A nitrogen-cooled shroud hangs at each end of a vacuum chamber. Its copper sheet is soft, so the forces must go into its stainless tubes. Each shroud needs one lug at its two carrying posts and one at each of two guides. A single design should serve all three places.

- The lug sits between two upright square tubes of 28, at a pitch of 400.
- Posts: 100 to either side of the middle, each with an M12 bolt. Together they carry 490 kg.
- Guide: a spigot of 18 in the middle, with a bolt head 26.6 across over it. The farthest guide is 2436 below the posts. A level header's edge lies 60 from the spigot's axis.
- The shroud must be free to shrink and grow from the posts, by 4 mm a metre in height and by 1.2 mm sideways at the guides.
- The worst guide is pushed along its spigot with 4.9 kN.
- Vacuum, -180 to +150 °C.
- Make six a year.

One plate does both jobs: two holes of 14 at ±100 for the posts, and an upright slot in the middle for a guide. Six equal pieces are simpler to cut and to fit than two kinds.

The plate is 372 long, which fills the space between the tubes, and is welded to both. At 120 high it also reaches the header beside a guide and is welded there too.

At the farthest guide 2436 x 0.004 = 9.7 of movement is asked for. The slot is 21 x 41, so its straight part gives 10 either way. Its width leaves 1.5 beside the spigot for the sideways shrinkage, and the bolt's head still covers both edges.

The push along the spigot sets the thickness. Held at the tubes alone, a plate of 12 sees 4900 x 372 / 8 / 1896 = 120 MPa across the slot, and the header's weld lowers that.

It is laser-cut from 304L, which welds to the tubes and stays tough when cold.

The model, in FreeCAD:

```python
"""End shroud lug."""

import math
import FreeCAD as App
import Part
from FreeCAD import Vector

FEED_Z = 2136
TUBE_D = 28
HEADER_W = 80
HEADER_SEAT = HEADER_W / 2
END_PITCH = 400
SHRINK = 0.004
LUG_W = 120
LUG_T = 12
GUIDE_D = 18
END_POST, END_GUIDE = (100, 400), (END_PITCH, FEED_Z - HEADER_SEAT - LUG_W / 2)  # it hangs near its middle, and is guided at its headers
SIDES = (-1, 1)


def make_slot(length, width, height):
    """A slot along y, with its length between the centres of its ends"""
    y, r = length / 2, width / 2
    edges = [
        Part.LineSegment(Vector(r, -y, 0), Vector(r, y, 0)).toShape(),
        Part.Arc(Vector(r, y, 0), Vector(0, y + r, 0), Vector(-r, y, 0)).toShape(),
        Part.LineSegment(Vector(-r, y, 0), Vector(-r, -y, 0)).toShape(),
        Part.Arc(Vector(-r, -y, 0), Vector(0, -y - r, 0), Vector(r, -y, 0)).toShape(),
    ]
    return Part.Face(Part.Wire(edges)).extrude(Vector(0, 0, height))


def make_end_shroud_lug():
    """Welded in between two tubes. It is bolted to two posts by its holes, or slides on a guide by its slot"""
    length = END_PITCH - TUBE_D
    lug = Part.makeBox(length, LUG_W, LUG_T, Vector(-length / 2, -LUG_W / 2, 0))
    for s in SIDES:
        lug = lug.cut(Part.makeCylinder(14 / 2, LUG_T, Vector(s * END_POST[0], 0, 0)))
    return lug.cut(make_slot(2 * math.ceil(SHRINK * (END_POST[1] + END_GUIDE[1])), GUIDE_D + 3, LUG_T))


result = make_end_shroud_lug()
Part.show(result)
```
